- Two a year.
- Carries the arm's electronics pod, a cylinder of about 15 kg lying across the robot, behind the arm.
- Datum: x forward from the arm's slewing axis, y from the robot's middle.
- Rests on the top edges of two upright side plates, each 12 thick, outer faces at y ±150. They run back to x -300 and have M6 threads at x -135 and -275, y ±144.
- A step in the side plates at x -110 limits it in front.
- The pod's two saddles stand on it at y ±100. Each is 25 thick, with its foot from x -280 to -130, and takes M8 bolts from below at x -150 and -260.
- The arm's base may be tilted forward by up to 90°, pod and all. Seawater.

A flat plate does the whole job: 190 x 300, filling the space from the step to the rear ends of the side plates and level with their outer faces. The saddles' feet then have 20 mm of plate before and behind them.

The load is small. Even with the pod's 150 N in the middle of a 288 mm span, the moment is 10.8 N m, or about 6 MPa in the 80 mm of width left beside the window. Strength doesn't set the thickness, so I use 12 mm 6061-T6, the same sheet thickness as the side plates.

The window, 110 x 130 with round corners, saves nearly half a kilogram and lets water drain from under the pod. It stays 22 mm clear of both saddles. The laser cuts outline and window, and the eight screw holes are drilled.

The model, in FreeCAD:

```python
"""Pod shelf."""

import FreeCAD as App
import Part
from FreeCAD import Vector


def grid(xs, ys):
    return [(x, y) for x in xs for y in ys]


def pair(size, middle=0):
    return middle + size, middle - size


CLEAR = {3: 3.4, 4: 4.5, 5: 5.5, 6: 6.6, 8: 9, 10: 11, 12: 13.5}


class POD:
    saddle_z = 100
    foot_bolt = 55
    saddle_screw = 8


class BASE:
    half = 150
    t = 12
    step = -110
    back = -300
    shelf_bolts = (-135, -275)


POD_X = -205


def rounded_plate(length, width, height, radius, x):
    """Plate with round corners, its middle at x."""
    plate = Part.makeBox(length, width, height, Vector(x - length / 2, -width / 2, 0))
    corners = [e for e in plate.Edges if e.BoundBox.ZLength > height / 2]
    return plate.makeFillet(radius, corners)


def circles(spots, d, height):
    """Cylinders for round holes."""
    return [Part.makeCylinder(d / 2, height, Vector(x, y, 0)) for x, y in spots]


BASE_SIDE_Y = BASE.half - BASE.t / 2
SHELF_BOLTS = grid(pair(POD.foot_bolt, POD_X), pair(POD.saddle_z))

b = BASE
middle = (b.step + b.back) / 2
shelf = rounded_plate(b.step - b.back, 2 * b.half, b.t, 3, middle)
cuts = [rounded_plate(110, 130, b.t, 20, middle)]
cuts += circles(grid(b.shelf_bolts, pair(BASE_SIDE_Y)), CLEAR[6], b.t)
cuts += circles(SHELF_BOLTS, CLEAR[POD.saddle_screw], b.t)
shelf = shelf.cut(cuts)

result = shelf
Part.show(result)
```
